At the end of a desk robot's leg, a 2.2 mm glass-fibre rod slopes down at 37° and needs a tip that stands on the table and looks like the end of an umbrella rib, with its hole for the canopy's thread. The point of contact must belong to a ball whose centre lies on the rod's axis, 6 mm beyond the rod's cut end, and whose underside is 1.65 mm below that centre; the table pushes up with 4.1 N at worst. Six a robot makes 120 a year, for dry rooms.

The contact height fixes a 3.3 mm ball. The 3 mm sleeve behind it rises at 37°, so only the ball touches the table.

Everything except the thread hole is round, so the foot is turned from C360 brass, which cuts cleanly at this size, and nickelled for the look of an umbrella tip.

A bore 2.3 mm wide and 7.5 mm deep takes the rod with 0.05 mm a side for glue, and its floor stops the rod 6 mm from the ball's centre. The sleeve's wall is 0.35 mm.

Between ball and sleeve the neck narrows to 1.9 mm. The load across it is 4.1 x 0.80 = 3.3 N at 1.6 mm, which gives 3.3 x 1.6 / 0.67 mm³ = 8 MPa.

The 1.2 mm thread hole, countersunk to 1.8 mm, crosses the solid part 4.2 mm from the ball's centre and leaves 0.5 mm of brass to the tip of the bore.

The model, in CadQuery:

```python
"""Foot."""

import math
import cadquery as cq

BALL_D = 3.3
FOOT_L, FOOT_D, NECK_D = 13.5, 3, 2.1  # from the ball's centre
SHOULDER_AT = 2.9
FOOT_BORE, FOOT_BORE_L = 2.3, 7.5
THREAD_HOLE_D, THREAD_HOLE_SINK, THREAD_HOLE_AT = 1.2, 1.8, 4.2

leave = BALL_D / 2 * math.sqrt(0.5)
neck = (NECK_D / 2 - 0.2, 2 * leave - NECK_D / 2 + 0.2)
floor = FOOT_L - FOOT_BORE_L

# the ball's centre is the origin, the sleeve points to +z
foot = (
    cq.Workplane("XZ")
    .moveTo(0, -BALL_D / 2)
    .threePointArc((BALL_D / 2, 0), (leave, leave))
    .lineTo(*neck)
    .lineTo(FOOT_D / 2, SHOULDER_AT)
    .lineTo(FOOT_D / 2, FOOT_L - 0.1)
    .lineTo(FOOT_D / 2 - 0.1, FOOT_L)
    .lineTo(FOOT_BORE / 2 + 0.1, FOOT_L)
    .lineTo(FOOT_BORE / 2, FOOT_L - 0.1)
    .lineTo(FOOT_BORE / 2, floor)
    .lineTo(0, floor - 0.3 * FOOT_BORE)
    .close()
    .revolve(360, (0, 0, 0), (0, 1, 0))
    .edges(cq.selectors.NearestToPointSelector((0, 0, neck[1])))
    .fillet(0.5)
)

# an umbrella tip's hole for the canopy's thread
foot = foot.cut(
    cq.Workplane("XZ", origin=(0, 0, THREAD_HOLE_AT))
    .circle(THREAD_HOLE_D / 2)
    .extrude(FOOT_D, both=True)
)
for side in (1, -1):
    sink = cq.Solid.makeCone(
        0,
        THREAD_HOLE_SINK / 2,
        THREAD_HOLE_SINK / 2,
        pnt=cq.Vector(0, side * (FOOT_D - THREAD_HOLE_SINK) / 2, THREAD_HOLE_AT),
        dir=cq.Vector(0, side, 0),
    )
    foot = foot.cut(cq.Workplane(obj=sink))

result = foot
```
